Our folding pocket tool needs a wood saw blade that the user can replace.

It plugs into a holder. Distances are from the holder's pivot, x to the tip, teeth toward +y. The holder's pocket is centred on y = -1.8, is 6.5 wide and 1.5 deep, and runs from x = 9.9 to its mouth at 29.8. Cross slots from x = 14.9 to 18.6, 8.4 wide, take push and pull. Jigsaw T-shanks fit it, so keep to that form: 6.3 wide, with 8.2 wide lugs.

Folded, the blade lies in a narrow trough. Screw tips at x = 78 to 84 hang 1.6 mm above the level of the pocket's floor, and a spacer limits the tip to x = 88. On the spine side, keep inside y = -9.

The worst load is 5 N m at the pivot, from a force at the tip. It cuts green and dry branches, gets wet, and is oiled now and then. 50,000 a year.

A saw needs a hard edge more than a bright one, so I choose O1 tool steel, hardened to 56 HRC and blackened. It will rust if never oiled, but it can be replaced.

The blade is blanked from 1.4 mm strip with its shank and teeth in one stroke, which clears the screw tips by 0.2 mm. The pitch is 3.7 mm, over twice the thickness, so the punches hold up. Gullets are 1.6 mm deep. Blanked teeth keep a 0.5 mm flat tip, ground sharp at 35° from left and right in turn.

There is no room for set teeth. Instead both faces are ground back at 2°, from 1.4 mm at the teeth to 0.8 at the spine, and so clear the kerf.

The tip is at x = 87. The load there is 5 / 0.087 = 57 N, which bends the 6.3 x 1.4 shank at the holder's mouth to about 350 MPa.

The part in FreeCAD (millimetres):

```python
"""Saw blade."""

from math import radians, sin, tan
import FreeCAD as App
import Part
from FreeCAD import Vector


def flipped(corners):
    return [(x, -y, *r) for x, y, *r in corners]


LAND = 0.02  # what a bevel leaves of a cutting edge
SAW_T, SHANK_W, SHANK_MID, SHANK_FROM, LUGS, LUGS_W = 1.4, 6.3, -1.8, 10, (15, 18.5), 8.2  # the pocket takes a jigsaw's T-shank, 0.9 to 1.5 thick
HOLDER_END = 29.8
SAW_BACK, SAW_EDGE, SAW_FROM, SAW_PITCH, SAW_TEETH, SAW_GULLET = -7.2, 2.2, 36, 3.7, 13, 2
SAW_TIP, SAW_BEVEL = 0.5, 35  # blanked teeth keep a flat tip, which is ground sharp from left and right in turn
SAW_TAPER, SAW_BACK_T = 2, 0.8  # both faces fall away behind the teeth and clear the kerf
SAW_NOSE = [(81.6, SAW_BACK, 0.6), (82.4, -5.7, 0.6), (80.5, -4.2, 0.6), (85, -3, 0.6), (87, SAW_EDGE, 0.4)]


def outline(corners):
    """A closed profile of (x, y) or (x, y, radius) corners, the first of them sharp."""
    first = Vector(*corners[0][:2])
    edges, last = [], first
    for before, corner, after in zip(corners, corners[1:], corners[2:] + corners[:1]):
        p = Vector(*corner[:2])
        if len(corner) < 3 or corner[2] == 0:
            edges.append(Part.LineSegment(last, p).toShape())
            last = p
            continue
        r = corner[2]
        u = (Vector(*before[:2]) - p).normalize()
        v = (Vector(*after[:2]) - p).normalize()
        half = u.getAngle(v) / 2
        start, end = p + u * (r / tan(half)), p + v * (r / tan(half))
        mid = p + (u + v).normalize() * (r / sin(half) - r)
        edges.append(Part.LineSegment(last, start).toShape())
        edges.append(Part.Arc(start, mid, end).toShape())
        last = end
    edges.append(Part.LineSegment(last, first).toShape())
    return Part.Face(Part.Wire(edges))


def bevel(edge, z, angle):
    """What the wheel takes off along a straight edge: the metal lies to its left and rises from z at angle (falls, if negative)."""
    start = Vector(*edge[0])
    along, slope, rise = Vector(*edge[1]) - start, tan(radians(angle)), 4 if angle > 0 else -4
    left = Vector(-along.y, along.x, 0).normalize()
    points = [start + left * x + Vector(0, 0, z + y) for x, y in ((-1, -slope), (rise / slope, rise), (-1, rise))]
    return Part.Face(Part.makePolygon(points + points[:1])).extrude(along)


def ground(blank, bevels):
    part = blank
    for edge, z, angle in bevels:
        part = part.cut(bevel(edge, z, angle))
    return part.removeSplitter()


def t_shank(end):
    """The corners of a T-shank, from one edge at x = end round its tail to the other."""
    w, lug, (a, b) = SHANK_W / 2, LUGS_W / 2, LUGS
    half = [(SHANK_FROM, w - 1.2, 0.5), (SHANK_FROM + 1.5, w, 0.5), (a, w, 0.4), (a, lug, 0.4), (b, lug, 0.4), (b, w, 0.4), (end, w)]
    return [(x, SHANK_MID + y, *r) for x, y, *r in half[::-1] + flipped(half)]


TEETH = [(SAW_FROM + SAW_PITCH * k + dx, SAW_EDGE - dy, r) for k in range(SAW_TEETH + 1) for dx, dy, r in ((0, 0, 0), (SAW_TIP, 0, 0), (SAW_PITCH - 0.3, SAW_GULLET, 0.5))][:-2]
SAW_BLADE = t_shank(HOLDER_END + 0.3) + [(HOLDER_END + 0.3, SAW_BACK, 0.5), *SAW_NOSE, *TEETH[::-1]]
SAW_GRIND = [([(SAW_FROM + SAW_PITCH * k + dx, SAW_EDGE) for dx in (3, -0.5)], *((SAW_T - LAND, -SAW_BEVEL), (LAND, SAW_BEVEL))[k % 2]) for k in range(SAW_TEETH + 1)]
SAW_RELIEF = [([(SAW_FROM - 2, SAW_BACK), (SAW_NOSE[-1][0] + 1, SAW_BACK)], (SAW_T + side * SAW_BACK_T) / 2, side * SAW_TAPER) for side in (1, -1)]

saw = outline(SAW_BLADE).extrude(Vector(0, 0, SAW_T))

result = ground(saw, SAW_GRIND + SAW_RELIEF)
Part.show(result)
```
